The driver sits beside the mast and must see forks and pack ahead of him and to his inner side. This is the cab wall on that side.

y is from the truck's front, z from the floor. The wall stands on the cab's base at z = 645 and meets the roof at 2,432. The inner faces of front and rear walls are at y = 1,404 and 2,296. All are welded to it. A 30 mm square post stands against it at y = 1,562, from the dash at z = 1,440 up to the roof.

The front windscreen, z = 1,474 to 2,342, runs right to the corner with this wall, and no post is wanted there. The seat's surface is about 1,290 high at y = 2,030. Glass is held by rubber profile for a 4 mm wall. 120 a year.

The rubber profile sets the thickness, so the wall is 4 mm S235, laser-cut flat, 892 x 1,787.

It has two openings. The front one runs from z = 1,474 to 2,312 and is open at the wall's front edge. Its glass can thus meet the windscreen at the corner, where a post would hide the forks. It ends at y = 1,528. The windscreen's opening runs 30 mm higher, and its glass lies flush with the front wall. Over that height a straight front edge would touch the glass with no rubber between, and could crack it. From z = 2,312 to 2,342 the wall's edge is therefore cut back by 5 mm, and sealant fills the gap.

The second opening, beside the driver, runs from y = 1,596 to about 2,030 and from z = 1,490 to 2,297. Its rear edge slants and curves, and all its corners are rounded, from 40 mm up, so that the rubber follows them.

Between the two stays a strip of 68 mm. It lies on the 30 mm post, which stiffens it, and leaves 19 mm on each side for the rubber's lips. Both sills lie above the dash. Below them the sheet is whole, which stiffens the cab.

The model, in FreeCAD:

```python
"""Cab inner wall, drawn flat: x is the truck's y, y is its z, and the thickness runs toward the driver."""

import math

import FreeCAD as App
import Part
from FreeCAD import Vector

LENGTH = 2300
ARM_LONG = 1400
BLOCK_TOP = 637
CAB_TOP = 2440
CAB_T = 4
BASE_T = 8
ROOF_T = 8
CAB_LOW, ROOF_LOW = BLOCK_TOP + BASE_T, CAB_TOP - ROOF_T
QUARTER_WINDOW = [(1350, 1474), (1528, 1474, 40), (1528, 2312, 40), (1350, 2312)]
SIDE_WINDOW = [(1596, 1490, 40), (1968, 1490, 50), (2022, 1720, 400), (2030, 2297, 60), (1596, 2297, 40)]
WINDSCREEN_TOP, GLASS_GAP = 2342, 5  # the windscreen's opening runs higher than the front one here; sealant fills the gap to its glass


def outline(*corners):
    """A face through corners (x, y) or (x, y, radius)."""
    points = [Vector(c[0], c[1], 0) for c in corners]
    bends = []  # each corner's start, middle and end
    for i, c in enumerate(corners):
        p = points[i]
        if len(c) > 2:
            r = c[2]
            back = (points[i - 1] - p).normalize()
            ahead = (points[(i + 1) % len(points)] - p).normalize()
            half = back.getAngle(ahead) / 2
            reach = r / math.tan(half)
            middle = p + (back + ahead).normalize() * (r / math.sin(half) - r)
            bends.append((p + back * reach, middle, p + ahead * reach))
        else:
            bends.append((p, p, p))
    edges = []
    for i, c in enumerate(corners):
        start, middle, end = bends[i]
        edges.append(Part.LineSegment(bends[i - 1][2], start).toShape())
        if len(c) > 2:
            edges.append(Part.Arc(start, middle, end).toShape())
    return Part.Face(Part.Wire(edges))


def span(x0, x1, y0, y1):
    return outline((x0, y0), (x1, y0), (x1, y1), (x0, y1))


CAB_FRONT = ARM_LONG + CAB_T
CAB_REAR = LENGTH - CAB_T

thickness = Vector(0, 0, CAB_T)
wall = span(CAB_FRONT, CAB_REAR, CAB_LOW, ROOF_LOW).extrude(thickness)
wall = wall.cut(outline(*QUARTER_WINDOW).extrude(thickness))
wall = wall.cut(outline(*SIDE_WINDOW).extrude(thickness))
wall = wall.cut(span(QUARTER_WINDOW[0][0], CAB_FRONT + GLASS_GAP, QUARTER_WINDOW[0][1], WINDSCREEN_TOP).extrude(thickness))  # keeps the front edge off the windscreen

result = wall.removeSplitter()
Part.show(result)
```
